Design the skin that closes the back of a driverless sweeper, 150 a year. Datum: the ground under the rear axle, x forward, z up. In side view it follows the side doors' rear edge, 7 mm inside the corners (-243, 838), (-306, 290), (-314, 160) and (-112, 30), and it ends forward at x = -203. The frame's outer faces are at y = ±351, and the doors' foam seals close against the cover's sides.

A drawer 604 wide comes out through it between z = 233 and 552. A door hinged above the drawer covers the opening, 640 wide from z = 205 to 592, and its latch catches behind the skin below the opening, at y = 0, down to z = 211. Fan air leaves a 100 mm duct at y = 190, z = 702. It carries four M22 controls: at y = 20, -90 and -160 on z = 705, and at y = -318 on z = 760. M5 hinge screws pass into steel behind it, at y = ±206 and ±234 near z = 620, and at y = ±334, 14 above and below z = 400 and 640. A rubber buffer for the open door, 25 across with an M6 stud, stands at y = 110, z = 727. Sun and rain.

A skin over 700 mm each way, at 150 a year, does not pay for an injection mould, so it is vacuum formed from ASA, which stands sunlight. The wall is 4 mm. The sides draft by 3 degrees to leave the tool, and give the doors' seals a face. At the open rim their inner faces are 354 from the middle, 3 mm outside the frame, which leaves room for fixing lugs.

The drawer's opening is routed 620 wide, from z = 225 to 566, with 20 mm corners. Five slots of 150 x 8 let the fan's air out. Centred on the duct they would begin at y = 115, while the buffer's foot reaches y = 122.5: it would overhang the upper two, and only 2.8 mm of skin would be left between its stud hole and the top slot. So all five sit 15 mm further outward, from y = 130 to 280, where they clear the foot by 7.5 mm and still span the duct. The controls get holes of 22.3.

The twelve hinge holes are 7.5 for M5 screws. Over 40 degrees of warming, ASA grows more than the steel behind it by 83 x 10⁻⁶ x 334 x 40 = 1.1 mm at the outermost screws, and the holes allow 1.25. The hinge loads belong in the steel; the skin is only clamped between.

The part in CadQuery (millimetres):

```python
"""Rear cover. x runs to the right, y up and z backward; the origin lies on the ground, 203 behind the rear axle."""

import math
import cadquery as cq

WALL, DRAFT = 4, 3
SEAM_X = 356
SIDE_OUTLINE = [(30, -91, 30), (30, -871, 30), (165, -1087, 30), (265, -1079, 200), (465, -1015, 1200), (862, -843, 150), (872, -473, 4000), (838, 40, 110), (290, 103, 1500), (160, 111, 30)]  # (y, z, radius)
SIDE_HINGE_Y = (400, 640)
SIDE_HINGE_AXIS = 353
SIDE_HINGE_SCREW = -19
BAND_STEP = 7  # the middle covers lie this far inside the side shells
STOP_BUTTON, STOP_HOLE = (318, 760), 22.3
CONTROLS_X = {"Isolator": -20, "Key": 90, "Reset": 160}
CONTROLS_Y = 705
EXHAUST_X, EXHAUST_SLOTS, EXHAUST_SLOT = -205, [668 + 16 * k for k in range(5)], (150, 8)  # 15 outside the duct's middle, clear of the door buffer's foot
HATCH_X, HATCH_Y = 310, (225, 566)  # the opening for the hopper
DOOR_Y = 592
HINGE_X = 220
HINGE_SCREWS = (-14, 14)
HINGE_LEAF_V = 28
HINGE_HOLE = 7.5
DOOR_BUFFER_AT, DOOR_BUFFER_HOLE = (-110, 727), 6.6
FRAME_X = 351
LUG_T = 3


def band_skin(inset):
    """The skin of a middle cover."""
    half = SEAM_X + 14
    wire = cq.Wire.makePolygon([cq.Vector(-half, y, z) for y, z, _ in SIDE_OUTLINE], close=True)
    for y, z, radius in sorted(SIDE_OUTLINE, key=lambda c: c[2]):
        at = cq.Vector(-half, y, z)
        corner = min(wire.Vertices(), key=lambda v: (v.Center() - at).Length)
        wire = wire.fillet2D(radius, [corner])
    outline = wire.offset2D(-(BAND_STEP + inset), "intersection")[0]
    return cq.Workplane(obj=cq.Solid.extrudeLinear(outline, [], cq.Vector(2 * half, 0, 0)))


def band_body(inset):
    """The middle of the body beyond the rim plane, with drafted sides."""
    half = FRAME_X + LUG_T + WALL - inset
    slope = math.tan(math.radians(DRAFT))
    low, high = half + 1200 * slope, half - 200 * slope
    sides = (
        cq.Workplane("XZ")
        .polyline([(-low, -1200), (low, -1200), (high, 200), (-high, 200)])
        .close()
        .extrude(-1000)
    )
    beyond_rim = cq.Workplane("XY", origin=(0, 0, -20)).box(1000, 1000, 200, centered=(True, False, False))
    return (
        band_skin(inset)
        .intersect(sides)
        .faces(">>X[-2] or <<X[-2]")
        .edges()
        .fillet(8 - inset)
        .intersect(beyond_rim)
    )


def drill(plane, points, diameter):
    """Holes down the z of a plane."""
    return cq.Workplane(plane).pushPoints(points).circle(diameter / 2).extrude(-2 * WALL)


# the flat rear wall, with u level and v running uphill from the door's hinge line
(top_y, top_z, _), (corner_y, corner_z, corner_radius), (low_y, low_z, _) = SIDE_OUTLINE[6:9]
rear_normal = cq.Vector(0, low_z - corner_z, corner_y - low_y).normalized()
door_z = corner_z + (corner_y - DOOR_Y) * rear_normal.y / rear_normal.z - BAND_STEP / rear_normal.z
REAR_WALL = cq.Plane(origin=(0, DOOR_Y, door_z), xDir=(1, 0, 0), normal=rear_normal.toTuple())


def on_wall(x, y):
    """The point of the rear wall that lies at x and y."""
    return (x, (y - DOOR_Y) / rear_normal.z)


# the stop button sits on the rounding above the rear wall
top_normal = cq.Vector(0, corner_z - top_z, top_y - corner_y).normalized()
centre = cq.Vector(0, corner_y, corner_z) - (rear_normal + top_normal) * (corner_radius / (1 + rear_normal.dot(top_normal)))
stop_rise = STOP_BUTTON[1] - centre.y
stop_out = math.sqrt((corner_radius - BAND_STEP) ** 2 - stop_rise**2)
STOP_SEAT = cq.Plane(origin=(*STOP_BUTTON, centre.z + stop_out), xDir=(1, 0, 0), normal=(0, stop_rise, stop_out))

CONTROL_SEATS = [on_wall(x, CONTROLS_Y) for x in CONTROLS_X.values()]
HINGE_SEATS = [(side * HINGE_X + u, HINGE_LEAF_V) for side in (-1, 1) for u in HINGE_SCREWS]
for side in (-1, 1):
    for y in SIDE_HINGE_Y:
        u, v = on_wall(side * (SIDE_HINGE_AXIS + SIDE_HINGE_SCREW), y)
        HINGE_SEATS += [(u, v + screw) for screw in HINGE_SCREWS]

hatch = (
    cq.Workplane("XY")
    .center(0, sum(HATCH_Y) / 2)
    .rect(2 * HATCH_X, HATCH_Y[1] - HATCH_Y[0])
    .extrude(200)
    .edges("|Z")
    .fillet(20)
)
exhaust_vents = (
    cq.Workplane("XY")
    .pushPoints([(EXHAUST_X, y) for y in EXHAUST_SLOTS])
    .rect(*EXHAUST_SLOT)
    .extrude(200)
    .edges("|Z")
    .fillet(3.5)
)
below_rim = cq.Workplane("XY").box(1000, 1200, 50, centered=(True, False, False)).translate((0, -100, -50))

result = (
    band_body(0)
    .cut(band_body(WALL))
    .cut(below_rim)
    .cut(hatch)
    .cut(exhaust_vents)
    .cut(drill(STOP_SEAT, [(0, 0)], STOP_HOLE))
    .cut(drill(REAR_WALL, CONTROL_SEATS, STOP_HOLE))
    .cut(drill(REAR_WALL, HINGE_SEATS, HINGE_HOLE))
    .cut(drill(REAR_WALL, [on_wall(*DOOR_BUFFER_AT)], DOOR_BUFFER_HOLE))
)
```
